A robot's upper arm is a box of two 6 mm aluminium cheeks, and this hub joins them to the shaft that swings the arm, with up to 900 N m in either direction. From the middle of the hub's keys, the cheeks' inner faces are at 54 mm on both sides; each has a 50 mm hole and six countersunk holes for M8 screws on a 76 mm circle, the first 3° from a key. The shaft is 40 mm with two opposite keys 12 x 8 x 80, and a bearing seat 0.01 mm over size must slide through the hub; the arm leaves a radius of 54 mm round it. Twenty a year are needed.

All the torque goes through two keys and out through the screws, so the keyways decide the material. At 900 N m each key carries 22.5 kN on about 3 x 68 mm, or 110 MPa, and it reverses with every change of load. Aluminium would be hammered loose there in time; C45 steel won't.

It is turned from hollow bar as a spool 108 mm long. The flanges are 94 mm across and 8 mm thick, which covers the screw circle and stays 7 mm inside the arm. Between them the barrel is only 56 mm, to save weight, with 4.7 mm of steel left over the middle of the keyways and 3.9 mm at their corners. It also lets the screws run out behind the flanges, so the M8 threads go right through.

The bore is 40.03 mm, so that the bearing seat passes. Both keyways are broached from end to end.

CAD program (CadQuery, mm):

```python
"""Shoulder hub."""

import cadquery as cq

BOX_TILT = 12
CASE_TILT = 23
UPPER_ANGLE = 128
HUB_BORE = 40.03  # bored 40 F7 to pass a bearing seat
HUB_KEY, HUB_PHASE = (12, 8, 80), BOX_TILT + CASE_TILT - 90


def keyway_top(bore, width):
    return bore / 2 + {3: 1.4, 4: 1.8, 6: 2.8, 8: 3.3, 12: 3.3}[width]


# chamfered blank
piece = (
    cq.Workplane("XY")
    .circle(94 / 2)
    .circle(HUB_BORE / 2)
    .extrude(54, both=True)
    .faces("|Z")
    .edges()
    .chamfer(0.5)
)

# waist between the two flanges
waist = cq.Workplane("XY").circle(100 / 2).circle(56 / 2).extrude(46, both=True)

# two opposite keyways
keyways = (
    cq.Workplane("XY")
    .rect(2 * keyway_top(40, HUB_KEY[0]), HUB_KEY[0])
    .extrude(60, both=True)
)

# screw holes through both flanges
screws = (
    cq.Workplane("XY")
    .polarArray(76 / 2, UPPER_ANGLE - HUB_PHASE, 360, 6)
    .circle(8 / 2)
    .extrude(60, both=True)
)

result = piece.cut(waist).cut(keyways).cut(screws)
```
